A low cross tube joins the two wheel-drive plates of a street sweeper. When the machine backs against the end of a kerb, between its wheels, this tube is struck. It needs a guard that a mechanic can replace.

- The guard lies on the rear face of the tube, which is 40 mm high with a 3 mm wall.
- Two 9 mm holes run through the tube on its middle line, 60 mm apart, for M8 bolts.
- The guard must not stand above or below the tube's face.
- The drives can push the machine against the kerb with 7 kN, all on one guard.
- It is scraped by stone and sprayed with salt water.
- Two per machine, 80 a year.

This is a wearing piece, so it should be plain and quick to change. I cut it by laser from 6 mm S355 plate, 100 × 36 mm, twice as thick as the tube wall behind it. Scraping soon opens a paint film at its edges, so it is zinc-plated instead.

The height of 36 leaves 2 mm to each edge of the tube's face. Two 9 mm holes, 60 apart, match those in the tube and leave 20 mm of plate beyond each centre. Corners of 8 mm radius give the kerb no sharp point to catch.

Pressed on the tube's flat face, the plate spreads 7 kN over about 3,000 mm², or 2.3 MPa. A sharp stone presses harder on one spot, and there the guard is dented rather than the tube. The bolts' heads stand proud and may be struck first, so they are changed with the guard.

The part in CadQuery (millimetres):

```python
"""Tie shoe."""

import cadquery as cq

SHOE = (100, 36, 6)
SHOE_PITCH = 60
CLEAR = {3: 3.4, 5: 5.5, 6: 6.6, 8: 9, 10: 11, 12: 13.5, 14: 15.5, 16: 17.5}


def pair_of(pitch):
    return [(s * pitch / 2, 0) for s in (1, -1)]


width, height, thickness = SHOE

result = (
    cq.Workplane("XY")
    .box(width, height, thickness, centered=(True, True, False))
    .edges("|Z")
    .fillet(8)
    .faces(">Z")
    .workplane(origin=(0, 0, thickness))
    .pushPoints(pair_of(SHOE_PITCH))
    .hole(CLEAR[8])
)
```
